Three small gearboxes in each robot vacuum start with the same pinion, which makes 600,000 a year. It sits on a brushed motor's knurled 2 mm shaft, whose end stands 7.2 mm above the motor's face, and must hold there without a key. It drives a nylon spur wheel with 42 teeth of module 0.5, 20° pressure angle and a profile shift of −0.3, on a shaft 13.5 mm away. The wheel's teeth lie between 3.2 and 6.6 mm above the motor's face; the case's floor ends at 1.8. The first stage reduces 3.5:1. The motor turns at up to 6,400 rpm, and a stalled wheel loads the pinion with 14 mN m. The case is closed and greased.

The ratio and the wheel give 12 teeth of module 0.5. So few teeth would be undercut at the standard profile. A shift of +0.3 avoids that, and matches the wheel's −0.3, so the distance stays 13.5 mm.

At stall the tooth force is 14 / 3 = 4.7 N. On 3.4 mm of shared face that is about 9 MPa, little for acetal, which also runs well against nylon. Injection moulding makes the teeth in one shot, with nothing to cut afterwards.

The pinion is 4.6 mm long, from 2.6 to 7.2, so it overlaps the wheel by 0.6 on each side and ends level with the shaft. Its 1.95 mm bore is pressed on the knurl, with 1.5 mm of wall left under the tooth roots. A 0.3 mm chamfer at the motor's end leads the shaft in.

The model, in OpenSCAD:

```openscad
// Motor pinion.

$fn = 96;

stage = [0.5, 12];  // module, teeth
SHIFT = 0.3;
bore = 1.95;
z0 = 2.6;
z1 = 7.2;
eps = 0.01;

function at(r, a) = r * [cos(a), sin(a)];
function involute(a) = tan(a) * 180 / PI - a;

// Points of the arc from a through b to c.
function arc(a, b, c, steps = 8) =
    let (
        u = b - a,
        v = c - a,
        d = 2 * (u.x * v.y - u.y * v.x),
        centre = a + [v.y * (u * u) - u.y * (v * v), u.x * (v * v) - v.x * (u * u)] / d,
        p = a - centre,
        q = c - centre,
        sweep = atan2(p.x * q.y - p.y * q.x, p * q)
    )
    [for (i = [0 : steps])
        let (t = sweep * i / steps)
        centre + [p.x * cos(t) - p.y * sin(t), p.x * sin(t) + p.y * cos(t)]];

// Involute spur gear, 20 degrees, with a moulded gear's backlash. A tooth points along +X.
module teeth(size, count, shift) {
    alpha = 20;
    pitch = size * count / 2;
    base = pitch * cos(alpha);
    tip = pitch + size * (1 + shift);
    root = pitch - size * (1.25 - shift);
    low = max(base, root);
    mid = (low + tip) / 2;
    step = 360 / count;

    // Half the angle that a tooth takes up at radius r
    function half(r) =
        (90 + (2 * shift * tan(alpha) - 0.08) * 180 / PI) / count
        + involute(alpha) - involute(acos(min(base / r, 1)));

    polygon([
        for (k = [0 : count - 1])
            let (a = k * step)
            each concat(
                low > root ? [at(root, a - half(low))] : [],
                arc(at(low, a - half(low)), at(mid, a - half(mid)), at(tip, a - half(tip))),
                arc(at(tip, a + half(tip)), at(mid, a + half(mid)), at(low, a + half(low))),
                low > root ? [at(root, a + half(low))] : []
            )
    ]);
}

difference() {
    translate([0, 0, z0])
        linear_extrude(z1 - z0)
            teeth(stage[0], stage[1], SHIFT);

    // Bore, chamfered at the bottom
    rotate_extrude()
        polygon([
            [0, z0 - eps],
            [bore / 2 + 0.3 + eps, z0 - eps],
            [bore / 2, z0 + 0.3],
            [bore / 2, z1 + eps],
            [0, z1 + eps]
        ]);
}
```
